Two gripper arms slide in opposite directions, tied by toothed bars on opposite sides of one pinion. Design the bar, which is used once on each arm. Take the pinion's axis as zero, with the arm at its reference position. The pinion has 24 teeth of module 2 and is 20 mm wide. The arm's carriage plate begins 378 mm to one side, with M6 threads at 385 and 397 mm, 32 mm from the pinion axis. From the reference position the arm moves 15 mm towards the pinion and 165 mm away. A fixed plastic guide backs the bar, its face 42.2 mm from the axis. A cylinder stands 22 mm in front of the carriage plate's face; the pinion reaches from 3 mm behind that face to 17 mm in front. An 8 mm cheek is fillet-welded upright to the face, 407 mm from the pinion axis. Tooth force reaches 650 N with the beam upright. Forty are made a year.

Bright C45 bar, 20 × 12 mm, already has the section needed. It is sawn to 594 mm, the teeth are cut, two 6.6 mm holes drilled and one end chamfered.

The bar's tooth tips lie 22 mm from the pinion axis and its back at 42 mm, so it runs 0.2 mm from the guide. The guide takes the push of the sloping teeth, 650 × tan 20° = 237 N, which would otherwise bend the long bar away from the pinion.

The pinion meets the bar from 15 mm on the carriage side to 165 mm on the other. Thirty-six tooth gaps cover 38 to 188 mm, over 20 mm more at each end. The tail towards the carriage stays plain. It ends at 404 mm, 3 mm short of the cheek, where a square end would foul the cheek's weld, whose legs are usually 4 to 6 mm, by 1 to 3 mm. The end's edge against the plate therefore has a 3 mm chamfer, which just touches a weld with legs of 3 + 3 = 6 mm. A larger chamfer would soon run into the screw hole, 0.7 mm further on, so the carriage's designer is asked to keep this weld to 5 mm legs beside the bar. That leaves (6 − 5)/√2 = 0.7 mm between them.

At 12 mm thick the bar clears the cylinder by 10 mm. A single tooth loaded at its tip sees 650 × 4.5/(12 × 4.86²/6) = 62 MPa, low for C45, so it needs no hardening for strength.

The part in FreeCAD (millimetres):

```python
"""Rack. Lies along x over the pinion's axis, teeth toward -y."""

import math
import FreeCAD as App
import Part
from FreeCAD import Vector

CLEAR = {4: 4.5, 5: 5.5, 6: 6.6, 8: 9, 10: 11}
MODULE = 2
TEETH = 24
BACKLASH = 0.1
PINION_R, TOOTH_PITCH = MODULE * TEETH / 2, math.pi * MODULE
RACK_H, RACK_W, RACK_GAPS, RACK_TAIL = 20, 12, 36, 404  # the tail runs from the pinion to the carriage
RACK_BACK = PINION_R + RACK_H - MODULE
RACK_TEETH = (-6 * TOOTH_PITCH, (RACK_GAPS - 6) * TOOTH_PITCH)
RACK_TIP, RACK_SCREWS = 190, [(-397, 32), (-385, 32)]
RACK_CHAMFER = 3  # clears the weld of the carriage's cheek


slope = math.tan(math.radians(20))
gap = [(s * (TOOTH_PITCH / 4 + BACKLASH / 2 - h * slope), PINION_R + h) for s, h in ((-1, -MODULE), (1, -MODULE), (1, 1.25 * MODULE), (-1, 1.25 * MODULE))]

rack = Part.makeBox(RACK_TIP + RACK_TAIL, RACK_H, RACK_W, Vector(-RACK_TAIL, PINION_R - MODULE, 0))
# The carriage plate lies against z = RACK_W
corner = Vector(-RACK_TAIL, RACK_BACK - RACK_H / 2, RACK_W)
rack = rack.makeChamfer(RACK_CHAMFER, [e for e in rack.Edges if e.CenterOfMass.distanceToPoint(corner) < 0.01])

points = [Vector(x, y, 0) for x, y in gap]
cutter = Part.Face(Part.makePolygon(points + points[:1])).extrude(Vector(0, 0, RACK_W))
cuts = [cutter.translated(Vector(RACK_TEETH[0] + (k + 0.5) * TOOTH_PITCH, 0, 0)) for k in range(RACK_GAPS)]
cuts += [Part.makeCylinder(CLEAR[6] / 2, RACK_W + 2, Vector(x, y, -1)) for x, y in RACK_SCREWS]
rack = rack.cut(cuts)

result = rack.removeSplitter()
Part.show(result)
```
